Between a lamp frame and the upright stub that carries it there is a gap of 9 mm, and something has to fill it so that one M8 screw can clamp both together. The two facing sides are 45 mm wide with 3 mm corner radii, each has an 8.2 mm slot along its middle, the screw passes through the centre of both, and the frame is turned about that screw to aim its lamp, ending 42° from the stub. The joint carries about 25 N, is visible on the front of a black-fitted laboratory machine, and is needed 30 times a year.

The frame turns on the screw while the stub stays upright, so a square block would line up with only one of them. A round disc bears in the same way at every angle.

It is 35 mm in diameter. That bridges the 8.2 mm slots with more than 12 mm of bearing on each side, and stays inside the 39 mm of flat face between the corner radii. The length is 9 mm, the gap itself, and a 9 mm hole clears the M8 screw.

I turn it from 6061-T6 bar and part it off. Turning gives two parallel faces in one simple job, which suits 30 pieces a year. Both outer edges have a 0.5 mm chamfer, so they don't mark the anodised faces when the frame is aimed. The disc is anodised black to match its surroundings.

CAD program (build123d, mm):

```python
"""Spacer disc."""

from build123d import *

LAMP_P = 45  # lamp frames
CLEAR = {4: 4.5, 5: 5.5, 6: 6.6, 8: 9}  # clearance holes
FRAME_X = {"left": 154, "right": 531}
LEFT_BRACKET_X = 100  # the stub's outer side, measured from the same zero as the frame's side in FRAME_X
LEFT_GAP = FRAME_X["left"] - LEFT_BRACKET_X
SPACER_D = 35
UP = (Align.CENTER, Align.CENTER, Align.MIN)

with BuildPart() as disc:
    Cylinder(SPACER_D / 2, LEFT_GAP - LAMP_P, align=UP)
    chamfer(disc.edges().filter_by(GeomType.CIRCLE), 0.5)
    Hole(CLEAR[8] / 2)

result = disc.part
```
